A small tracked robot for classrooms needs a removable top plate that carries its circuit board and takes a hand leaning on its middle with 150 N. Positions run from the plate's datum, x to the left and y rearward. Four columns with 6-32 screws support it at (±40.5, ±23.75). Six upright bars, 12.7 mm in y by 6 mm, slide through at x ±40.5, y 0 and ±47.5, each beside a 4-40 screw at x ±48.5. Fixed plates 6 mm thick at x ±40.5 reach up into it from y -89.5 to -76.8, flush with its front edge, and pass through it from y 63.25 to beyond its rear edge at y 70. The board's 6-32 columns stand at (±30.5, 50.5), (30.5, -17.2), (0, -58) and (-12.5, -4.5), with a spare place at (-30.5, -17.2). The tracks leave 112 mm of width. Yearly need: 300.

The hand sets the thickness. Between columns 81 mm apart, 150 N on a strip 47.5 mm wide gives 150 x 81 / 4 / (47.5 x 6² / 6) = 11 MPa in 6 mm acrylic. In 3 mm it would be 43 MPa, too much for a brittle sheet full of slots.

The outline is 107 x 159.5 mm with R6 corners, laser-cut in one pass with its slots and screw holes, so the holes lie true to the slots and no drill chips the acrylic. The four slots for the fixed plates are open at the front and rear edges. At the rear they have to be, since those plates run on behind the deck. They have 0.25 mm of play, so the deck holds the plates square and still lifts off.

The sliding bars get 0.3 mm of play, in slots 13 x 6.3 mm. Holes are 3.1 mm for 4-40 and 3.8 mm for 6-32.

CAD program (build123d, mm):

```python
"""Upper deck."""

from build123d import *

SIDES = (-1, 1)  # the robot's right, then its left
NO4_HOLE = 3.1
NO6_HOLE = 3.8
SHEET = 6  # set to each lot's measured thickness before cutting: the slots follow it
TAB_PLAY, SLIDE_PLAY = 0.25, 0.3
DECK_W, DECK_R = 107, 6
DECK_REAR = 70
UPPER_FRONT = -89.5
PLATE_X = 40.5  # middle plane of the fixed plates, the sliding bars and the four supporting columns
WHEEL_PITCH = 47.5
WHEEL_Y = (-WHEEL_PITCH, 0, WHEEL_PITCH)
DRIVE_Y = 81
DECK_POSTS = [(s * PLATE_X, e * WHEEL_PITCH / 2) for s in SIDES for e in (-1, 1)]
TAB_L = 12.7
UPRIGHT_W = 35.5
SLIDER_W = 12.7
GUIDE_X = 48.5
POST_X, POST_REAR_Y, POST_MIDDLE_Y, POST_FRONT_Y = 30.5, 50.5, -17.2, -58
INNER_POST = (-12.5, -4.5)  # the board's fifth standoff
BOARD_POSTS = [(-POST_X, POST_REAR_Y), (POST_X, POST_REAR_Y), (POST_X, POST_MIDDLE_Y), (0, POST_FRONT_Y), INNER_POST]
BOARD_HOLES = BOARD_POSTS + [(-POST_X, POST_MIDDLE_Y)]  # the right middle hole stays empty


def deck_outline(front):
    """The outline from front to DECK_REAR, with the sliding bars' slots and the holes for the 4-40 screws and the four supporting columns."""
    with BuildSketch() as deck:
        with Locations((0, (front + DECK_REAR) / 2)):
            RectangleRounded(DECK_W, DECK_REAR - front, DECK_R)
        with Locations(*[(s * PLATE_X, y) for s in SIDES for y in WHEEL_Y]):
            Rectangle(SHEET + SLIDE_PLAY, SLIDER_W + SLIDE_PLAY, mode=Mode.SUBTRACT)
        with Locations(*[(s * GUIDE_X, y) for s in SIDES for y in WHEEL_Y]):
            Circle(NO4_HOLE / 2, mode=Mode.SUBTRACT)
        with Locations(*DECK_POSTS):
            Circle(NO6_HOLE / 2, mode=Mode.SUBTRACT)
    return deck.sketch


def tab_slots(y0, y1):
    """A slot on each side for a tab that runs from y0 to y1."""
    with BuildSketch() as slots:
        with Locations(*[(s * PLATE_X, (y0 + y1) / 2) for s in SIDES]):
            Rectangle(SHEET + TAB_PLAY, y1 - y0 + TAB_PLAY)
    return slots.sketch


with BuildPart() as deck:
    with BuildSketch():
        add(deck_outline(UPPER_FRONT))
        add(tab_slots(UPPER_FRONT, UPPER_FRONT + TAB_L), mode=Mode.SUBTRACT)
        add(tab_slots(DRIVE_Y - UPRIGHT_W / 2, DECK_REAR), mode=Mode.SUBTRACT)
        with Locations(*BOARD_HOLES):
            Circle(NO6_HOLE / 2, mode=Mode.SUBTRACT)
    extrude(amount=SHEET)

result = deck.part
```
